Please design the short pipe that takes liquid refrigerant from a condenser to a filter drier in a small cooling unit.

Put the datum at the centre of the condenser tube's mouth, which faces right and has a 4.95 mm bore. The drier's mouth is 13.1 mm further right and 18 mm further back, at the same height. It faces forward and has a 4.9 mm bore. Both are copper and take the pipe 8 mm deep, in joints that stay tight for the life of the unit.

The pipe carries 4.7 kg/h of liquid R134a, about 1,150 kg/m³, and must bear 25 bar. Both neighbours are held firmly, so it sees no movement. The unit works indoors. We build 1,500 a year.

Both mouths lie at one height and at right angles, so one 90 degree bend joins them.

Copper brazes readily to copper. A 4.8 mm tube leaves 0.10 to 0.15 mm on the diameter for the filler. With a 0.7 mm wall, 25 bar gives a hoop stress of 2.5 × 3.4 / 1.4 = 6 MPa. The 3.4 mm bore passes the liquid at only 0.13 m/s.

The bend's radius is limited by the short side. From the pipe's end to the corner there are 21.1 mm, of which 8 mm sit in the condenser tube. A 10 mm radius, about two diameters, leaves 3.1 mm of straight pipe outside that mouth and 8 mm outside the drier's. A radius above 13.1 mm would carry the curve into the joint.

The pipe is cut and bent in one plane, with no formed ends, as the neighbours already provide the sockets.

CAD program (build123d, mm):

```python
"""Liquid line, in the whole unit's coordinates: x to the right, y to the rear, z up.

The datum, the centre of the condenser tube's mouth, lies at (67, -139, 40).
"""

from build123d import *

COND_X, COND_Y, COND_Z = -6, -139, 103.5
TUBES = 6
TUBE_PITCH = 25.4
TUBE_Z = [(i - (TUBES - 1) / 2) * TUBE_PITCH for i in range(TUBES)]
SHROUD_W = 126
COIL_R = 62
CAP_TURNS = 6.25
CAP_PITCH = 2.9
DRIER_X = COIL_R + CAP_TURNS * CAP_PITCH
DRIER_Y = -121
DRIER_Z = COND_Z + TUBE_Z[0]
SOCKET = 8
TUBE_END = COND_X + SHROUD_W / 2 + 10
SMALL_TUBE = (4.8, 0.7)
SMALL_R = 10
LIQUID_WAY = [(TUBE_END - SOCKET, COND_Y, DRIER_Z), (DRIER_X, COND_Y, DRIER_Z), (DRIER_X, DRIER_Y + SOCKET, DRIER_Z)]


def swept(path, d, wall=None):
    """Rod or tube along a path."""
    with BuildPart() as piece:
        with BuildSketch(Plane(path @ 0, z_dir=path % 0)):
            Circle(d / 2)
            if wall:
                Circle(d / 2 - wall, mode=Mode.SUBTRACT)
        sweep(path=path)
    return piece.part


def bent(way, radius, d, wall=None):
    """Rod or tube bent round the corners of a way."""
    with BuildLine() as path:
        FilletPolyline(*way, radius=radius)
    return swept(path.wire(), d, wall)


result = bent(LIQUID_WAY, SMALL_R, *SMALL_TUBE)
```
